A vertical column with spray guns is driven up and down by a pinion on its carriage. The toothed part on the column is needed.

- Pinion: module 1.5, 24 teeth, 20°, 15 mm wide, its end 1 mm off the column's face. Its teeth are thinned by 0.08 mm. Stroke 500 mm at 0.3 m/s.
- Force: 670 N steady, 1,700 N peak, both ways.
- Column: an aluminium bar, 12 mm thick, with a flat face. From its centre line the pinion's axis lies at 41.5 mm; guide blocks reach out to 7 mm on the same side.
- The carriage's plate passes 30 mm above that face.
- Position needs 0.2 mm; a little play is accepted.
- Paint mist, light grease.
- It must be replaceable. 40 a year.

Stroke first: 500 mm plus a few teeth at each end makes 114 teeth, or 114 x 4.712 = 537 mm. The bar ends half a tooth past the last gap.

The pitch line lies 41.5 - 18 = 23.5 mm from the centre line, and the guide blocks end at 7. A 15 mm square bar has 13.5 mm behind its pitch line, so it clears the blocks by 3 mm, and its width matches the pinion's. As the pinion stands 1 mm off the column, 14 mm of that width bear. In C45 the peak gives 1,700 / (14 x 1.5 x 0.48) = 169 MPa at the tooth's root, well under yield without hardening. The teeth are thinned by 0.08 mm, as the pinion's are, which makes 0.16 mm of play in the mesh, within the 0.2 mm.

Six M4 screws, 100 mm apart, go through it into the column. At about 4 kN each and a friction of 0.15 they hold 3.6 kN, twice the peak. Their holes sit 5.5 mm from the back, which leaves nearly 4 mm of steel to the roots. The heads stand 19 mm off the column, under the passing plate.

The part in build123d (millimetres):

```python
"""Rack. Along x, which points up the column, with its teeth toward -y and half a tooth at each end.

Its back, y = 0, lies 10 mm from the column's centre line, and z = 0 is the column's face.
"""

import math
from collections import namedtuple
from build123d import *

Gear = namedtuple("Gear", "module teeth backlash")
X, Y, Z = Vector(1, 0, 0), Vector(0, 1, 0), Vector(0, 0, 1)
ON_BASE = (Align.CENTER, Align.CENTER, Align.MIN)


def row(pitch, count, middle=0):
    return [middle + (k - (count - 1) / 2) * pitch for k in range(count)]


CLEAR = {3: 3.4, 4: 4.5, 5: 5.5, 6: 6.6, 8: 9, 10: 11}  # clearance holes; a hole at the screw's own size is tapped
LIFT_PINION = Gear(1.5, 24, 0.08)
RACK = 15
RACK_TEETH = 114
RACK_BOLTS = row(100, 6)
RACK_BOLT_IN = 5.5
RACK_PITCH = math.pi * LIFT_PINION.module
RACK_L = RACK_TEETH * RACK_PITCH


def spot(x, y, z, up=Z, along=None):
    """A place whose z points along up, and whose x points along along."""
    return Location(Plane((x, y, z), along or (Y if abs(up.X) > 0.9 else X), up))


def drill(points, way, d, depth):
    with Locations(*[spot(*p, up=way) for p in points]):
        Cylinder(d / 2, depth, align=ON_BASE, mode=Mode.SUBTRACT)


def drill_down(points, d, top, depth=None):
    drill([(x, y, top) for x, y in points], -Z, d, depth or top)


m, slope = LIFT_PINION.module, math.tan(math.radians(20))
half = RACK_PITCH / 4 + LIFT_PINION.backlash / 2
gap = [(-half - m * slope, -RACK), (half + m * slope, -RACK), (half - 1.25 * m * slope, 2.25 * m - RACK), (1.25 * m * slope - half, 2.25 * m - RACK)]
with BuildPart() as rack:
    with BuildSketch():
        Rectangle(RACK_L, RACK, align=(Align.MIN, Align.MAX))
        with Locations(*[((k + 0.5) * RACK_PITCH, 0) for k in range(RACK_TEETH)]):
            Polygon(*gap, align=None, mode=Mode.SUBTRACT)
    extrude(amount=RACK)
    drill_down([(RACK_L / 2 + x, -RACK_BOLT_IN) for x in RACK_BOLTS], CLEAR[4], RACK)

result = rack.part
```
